Design the sheet for the stator core of a three-phase hybrid stepper motor. The core is 68 mm long, made of 136 sheets, and we need 1,360,000 a year.

Measured from the shaft's axis:

- Inside turns a rotor of 62 mm with 50 teeth, each 1.56 mm wide, with an air gap of 0.15 mm.
- Outside is an aluminium housing bored 102 mm. It outgrows the core by 0.0012 mm a kelvin and must still grip at 120 °C.
- Each phase has four coils of 45 turns of 0.8 mm wire, wound in place by a 2.4 mm needle over 0.5 mm slot liners.

A step is 1.2 degrees and the holding torque 9 N m. The cost of the rotor's sheets counts too.

Three phases of four coils make twelve poles, 30° apart. They carry three teeth at 7.2° and four at 6.9° in turn. A tooth on one pole's middle and a gap on the next puts neighbours 120 electrical degrees apart.

The sheet is 0.5 mm M400-50A from a progressive die, which first drops a rotor sheet from the middle, so that steel isn't scrap.

The bore is 62.3 mm. Poles are 6.5 mm wide behind 13.2 mm shoes, and the mouth between shoes is at least 3 mm, for the needle. The yoke is 4 mm behind the slots and 3.2 mm at the notches, about half a pole's width.

The rim is 102.18 mm. Of that 0.18 mm of shrink, 0.06 mm is left at 120 °C. The rim is ground in the bonded stack. The bore is ground only once the core sits in the cold housing, as the shrink closes it by about 0.05 mm.

Two opposite notches clock the sheets. A sheet can go in half a turn round, which matches, but never a quarter, which would put teeth over gaps.

CAD program (CadQuery, mm):

```python
"""Stator lamination."""

import math
import cadquery as cq

SHEET_T = 0.5
CORE_D, SHRINK_FIT = 102, 0.18  # the housing outgrows the core by 0.0012 a kelvin: 0.06 of the fit is left at 120 C
POLES, POLE_W = 12, 6.5
SHOE_W, SHOE_BACK, YOKE = 13.2, 34, 45.5  # the last two from the axis, along the pole
SLOT_R = 1
POLE_TEETH = ((3, 7.2), (4, 6.9))  # teeth and their pitch in degrees, in turn
STATOR_TOOTH_H = 1.5
NOTCH_D, NOTCHES, NOTCH_ANGLE = 3, 2, 20
ROTOR_D, AIR_GAP = 62, 0.15  # the gap is on each side
TEETH = 50
TOOTH_SHARE = 0.4
BORE_D = ROTOR_D + 2 * AIR_GAP
TOOTH_W = TOOTH_SHARE * math.pi * ROTOR_D / TEETH
POLE_PITCH = 360 / POLES


def cos(degrees):
    return math.cos(math.radians(degrees))


def polar(radius, degrees):
    return radius * math.cos(math.radians(degrees)), radius * math.sin(math.radians(degrees))


def turned(point, degrees):
    x, y = point
    return polar(math.hypot(x, y), math.degrees(math.atan2(y, x)) + degrees)


def slot_corners(lining=0):
    """A winding slot that lies about +x, from its mouth round to its mouth, inside a lining."""
    back, side, yoke = SHOE_BACK + lining, POLE_W / 2 + lining, YOKE - lining
    half = [turned(p, -POLE_PITCH / 2) for p in ((back, SHOE_W / 2), (back, side), (yoke, side))]
    return [*half, (yoke / cos(POLE_PITCH / 2), 0), *[(x, -y) for x, y in reversed(half)]]


def slot_cutter(lining=0):
    """The slot inside a lining, with its mouth, which runs on into the bore."""
    corners = slot_corners(lining)
    x, y = turned((BORE_D / 2 - 3, SHOE_W / 2), -POLE_PITCH / 2)

    def is_rounded(edge):
        center = edge.Center()
        return any(math.dist((center.x, center.y), p) < 0.01 for p in corners[1:-1])

    return (
        cq.Workplane("XY")
        .polyline([(x, y), *corners, (x, -y)])
        .close()
        .extrude(SHEET_T)
        .edges("|Z")
        .filter(is_rounded)
        .fillet(SLOT_R - lining)
    )


def stator_gaps():
    """Angle and width of each gap between a pole's teeth; the outer ones also clear the shoe's tips."""
    gaps = []
    for pole in range(POLES):
        count, pitch = POLE_TEETH[pole % 2]
        for k in range(1, count) if count == 4 else range(count + 1):
            gaps.append((pole * POLE_PITCH + (k - count / 2) * pitch, math.radians(pitch) * BORE_D / 2 - TOOTH_W))
    return gaps


lamination = (
    cq.Workplane("XY")
    .circle((CORE_D + SHRINK_FIT) / 2)
    .circle(BORE_D / 2)
    .extrude(SHEET_T)
    .polarArray(CORE_D / 2, NOTCH_ANGLE, 360, NOTCHES)
    .circle(NOTCH_D / 2)
    .cutThruAll()
)

slot = slot_cutter()
for pole in range(POLES):
    lamination = lamination.cut(slot.rotate((0, 0, 0), (0, 0, 1), (pole + 0.5) * POLE_PITCH))

for angle, width in stator_gaps():
    gap = (
        cq.Workplane("XY")
        .center(*polar(BORE_D / 2, angle))
        .slot2D(2 * STATOR_TOOTH_H, width, angle)
        .extrude(SHEET_T)
    )
    lamination = lamination.cut(gap)

result = lamination
```
